A robot's elbow housing hangs between the two ears of a fork, with one of these parts in each ear. Depths run inward from the ear's outer face.

- Ear: bore 76, 69 deep; six M10 threads on a 98 circle in the outer face.
- Housing: a spherical roller bearing, 50 x 90 x 28, its inner ring from 72 to 100 deep. It is already in place when this part goes in from outside, and nothing can back up its inner ring.
- End play is taken up by 50 x 62 shim rings, about 1 mm, beside that ring.
- A cover is held on the outside by three M4 screws on a 128 circle.
- Worst radial load 81 kN, with the elbow swinging to and fro.
- It must come out again for a bearing change. 800 a year.

The load hangs beyond the ear: the bearing's middle is 86 deep and the thick body ends at 71. So 81 kN × 15 mm bends the 50 mm journal to about 99 MPa. With only a turning tool's 0.4 radius in the corner where the journal leaves the body, the peak is about 3.2 times as high, some 320 MPa, and quenched and tempered 42CrMo4, turned and of this size, bears only about 290 in endless reversals. So that corner has a radius of 2, sunk 2 into the body's end face. Its groove is 55 across, and the shim lies flat on the face from there out to 62. The lever grows to 17 mm and the bending to 112 MPa, but the peak is only about 2.15 times that, or 240 MPa. Both seats are turned in one chucking, which keeps them in line.

The body is 75.97 across for the 76 bore, and 71 long, so it stands 2 out of the ear and backs the shim. The journal is 49.99 across: it slides into the waiting bearing by hand, because pressing would load the rollers.

A 138 flange, 12 thick, takes the six M10 screws, with three M4 threads outside them for the cover. An M12 thread in the centre takes a puller.

The model, in CadQuery:

```python
"""Elbow journal."""

import math
import cadquery as cq

LEAD_IN = 0.8
PITCH = {12: 1.75}
BEARING_BORE, BEARING_WIDTH = 50, 28  # BS2-2210: spherical rollers follow the flexing ears and don't spread the open fork
SLIDING_JOURNAL = BEARING_BORE - 0.01  # The inner ring slides on by hand: h5.
EAR_OUTSIDE = 169
JOURNAL_D = 76
JOURNAL_FLANGE = 138
JOURNAL_THICKNESS = 12
JOURNAL_PCD = 98
CAP_PCD = 128
LUG_SEAT = 69
ELBOW_SHIM = 1
JOURNAL_BODY = EAR_OUTSIDE - LUG_SEAT - BEARING_WIDTH - ELBOW_SHIM
JOURNAL_END = EAR_OUTSIDE - LUG_SEAT
ROOT_RADIUS, ROOT_GROOVE, TOOL_NOSE = 2, 55, 0.4  # the journal's root is sunk into the body's end face; the groove stays narrow, so that the shim is backed behind the inner ring


def journal_blank():
    """The stepped shaft, with a rounded groove in place of the sharp corner at the journal's root."""
    flange, body, journal = JOURNAL_FLANGE / 2, (JOURNAL_D - 0.03) / 2, SLIDING_JOURNAL / 2
    groove, floor = ROOT_GROOVE / 2, JOURNAL_BODY - ROOT_RADIUS
    bulge = 1 - math.sqrt(0.5)  # from a rounded corner to the middle of its arc, along each side, for a radius of 1
    return (
        cq.Workplane("XZ")
        .moveTo(0, -JOURNAL_THICKNESS)
        .lineTo(flange - LEAD_IN, -JOURNAL_THICKNESS)
        .lineTo(flange, -JOURNAL_THICKNESS + LEAD_IN)
        .lineTo(flange, -LEAD_IN)
        .lineTo(flange - LEAD_IN, 0)
        .lineTo(body, 0)
        .lineTo(body, JOURNAL_BODY - LEAD_IN)
        .lineTo(body - LEAD_IN, JOURNAL_BODY)
        .lineTo(groove, JOURNAL_BODY)
        .lineTo(groove, floor + TOOL_NOSE)
        .threePointArc((groove - TOOL_NOSE * bulge, floor + TOOL_NOSE * bulge), (groove - TOOL_NOSE, floor))
        .lineTo(journal + ROOT_RADIUS, floor)
        .threePointArc((journal + ROOT_RADIUS * bulge, floor + ROOT_RADIUS * bulge), (journal, JOURNAL_BODY))
        .lineTo(journal, JOURNAL_END - LEAD_IN)
        .lineTo(journal - LEAD_IN, JOURNAL_END)
        .lineTo(0, JOURNAL_END)
        .close()
        .revolve(360, (0, 0), (0, 1))
    )


def puller_hole(d=12, depth=20):
    """A tapped hole, with the drill's run-out and point below the thread."""
    core, deep = round(d - PITCH[d] + 0.01, 1) / 2, depth + 2 * PITCH[d]
    return (
        cq.Workplane("XZ", origin=(0, 0, -JOURNAL_THICKNESS))
        .polyline([(0, -0.5), (d / 2, -0.5), (d / 2, depth), (core, depth), (core, deep), (0, deep + core * 0.36)])
        .close()
        .revolve(360, (0, 0), (0, 1))
    )


outer_face = cq.Workplane("XY", origin=(0, 0, -JOURNAL_THICKNESS))

result = (
    journal_blank()
    .copyWorkplane(outer_face)
    .polarArray(JOURNAL_PCD / 2, 30, 360, 6)
    .circle(11 / 2)
    .cutBlind(JOURNAL_THICKNESS)
    .copyWorkplane(outer_face)
    .polarArray(CAP_PCD / 2, 180, 360, 3)
    .circle(4 / 2)
    .cutBlind(JOURNAL_THICKNESS)
    .cut(puller_hole())
)
```
